A drone's GPS head stands on a tube of 6 mm outside and 4 mm inside diameter, and this part joins the tube to the deck, where the tube is glued on. The deck is 1.6 mm thick, with a 2.7 mm hole for an M2.5 × 6 screw from below on the mast's axis, and a second 2.7 mm hole 8 mm away to stop the part turning. The rounded corner of a window in the deck comes within 6.4 mm of the axis, 138° anticlockwise from the second hole seen from above. Handling puts 1.2 N sideways on the head, 120 mm above the deck. It works outdoors, and we need 20,000 a year.

One screw has to resist a tipping moment of about 140 N mm, so the base needs a wide stance, yet a window lies close by. A cross of four legs solves this: its round toes, centred 8 mm out, land on the deck on either side of the window's corner.

It is die-cast in aluminium A380 with the flat sole as parting face, then drilled, tapped and painted. A 7 mm hub narrows to a 4 mm stub, which ends 12 mm up and is drafted so that it leaves the die. The screw enters 4.4 mm; the thread is 5.2 mm deep, so it can't bottom. The drilled hole ends just inside the stub, where the load gives about 24 MPa. The legs are weaker: if the mast tips onto one toe, this takes 18 N, 4.5 mm out from the hub, which bends its leg of 3.2 × 1.8 mm to about 48 MPa. A380 yields at about 160 MPa, so both hold.

A peg of 2.4 mm under one toe fits the second hole. At 1.4 mm long it stays within the deck.

The model, in CadQuery:

```python
"""GPS mast base."""

import math
import cadquery as cq

MAST_TOE_R, MAST_TOE_D, MAST_LEG_W, MAST_FOOT_T = 8, 4.6, 3.2, 1.8  # a cross of four legs, each ending in a round toe
MAST_HUB_D, MAST_HUB_H, MAST_NECK_Z = 7, 2.6, 5.6
MAST_STUB_D, MAST_H = 4, 12  # takes a 6 x 4 mast tube
MAST_PEG_D, MAST_PEG_L = 2.4, 1.4  # under one toe; it clocks the base in the plate
MAST_THREAD_L, MAST_HOLE_L = 5.2, 6.2  # for one frame screw from below
FRAME_SCREW_D = 2.5
FRAME_SCREW_PITCH = 0.45
CAST_DRAFT = 3
LEAD_IN = 0.3
DRILL_POINT = 118


def turned(profile):
    """The half section of a round piece, as (radius, z) points, turned about the Z axis."""
    return cq.Workplane("XZ").polyline(profile).close().revolve(360, (0, 0, 0), (0, 1, 0))


def mast_foot(inset):
    """The cross of four legs with their toes."""
    width = MAST_LEG_W - 2 * inset
    return (
        cq.Sketch()
        .rect(2 * MAST_TOE_R, width)
        .rect(width, 2 * MAST_TOE_R)
        .parray(MAST_TOE_R, 0, 360, 4)
        .circle(MAST_TOE_D / 2 - inset)
        .reset()
        .clean()
        .vertices()
        .filter(lambda v: abs(min(abs(v.Center().x), abs(v.Center().y)) - width / 2) < 0.01)
        .fillet(1 + inset)
        .reset()
    )


def mast_casting():
    """The mast base before its thread is cut."""
    lean = math.tan(math.radians(CAST_DRAFT))
    hub, stub, peg = MAST_HUB_D / 2, MAST_STUB_D / 2, MAST_PEG_D / 2
    tip = stub - (MAST_H - MAST_NECK_Z) * lean / 2
    foot = (
        cq.Workplane("XY")
        .placeSketch(mast_foot(0), mast_foot(MAST_FOOT_T * lean).moved(cq.Location((0, 0, MAST_FOOT_T))))
        .loft(ruled=True)
    )
    post = turned([(0, 0), (hub, 0), (hub - MAST_HUB_H * lean, MAST_HUB_H), (stub, MAST_NECK_Z), (tip, MAST_H), (0, MAST_H)])
    for z, radius in ((MAST_HUB_H, 1), (MAST_NECK_Z, 2), (MAST_H, 0.6)):
        rim = cq.selectors.BoxSelector((-hub, -hub, z - 0.05), (hub, hub, z + 0.05))
        post = post.edges("%CIRCLE").edges(rim).fillet(radius)
    toe_peg = cq.Workplane(
        obj=cq.Solid.makeCone(
            peg, peg - MAST_PEG_L * lean, MAST_PEG_L, pnt=cq.Vector(MAST_TOE_R, 0, 0), dir=cq.Vector(0, 0, -1)
        )
    )
    toe_peg = toe_peg.faces("<Z").edges().chamfer(LEAD_IN)
    return foot.union(post).union(toe_peg)


def point_length(d):
    return d / 2 / math.tan(math.radians(DRILL_POINT / 2))


thread, drill = FRAME_SCREW_D / 2, (FRAME_SCREW_D - FRAME_SCREW_PITCH) / 2
screw_hole = turned([
    (0, 0),
    (thread + LEAD_IN, 0),
    (thread, LEAD_IN),
    (thread, MAST_THREAD_L),
    (drill, MAST_THREAD_L),
    (drill, MAST_HOLE_L),
    (0, MAST_HOLE_L + point_length(2 * drill)),
])

result = mast_casting().cut(screw_hole)
```
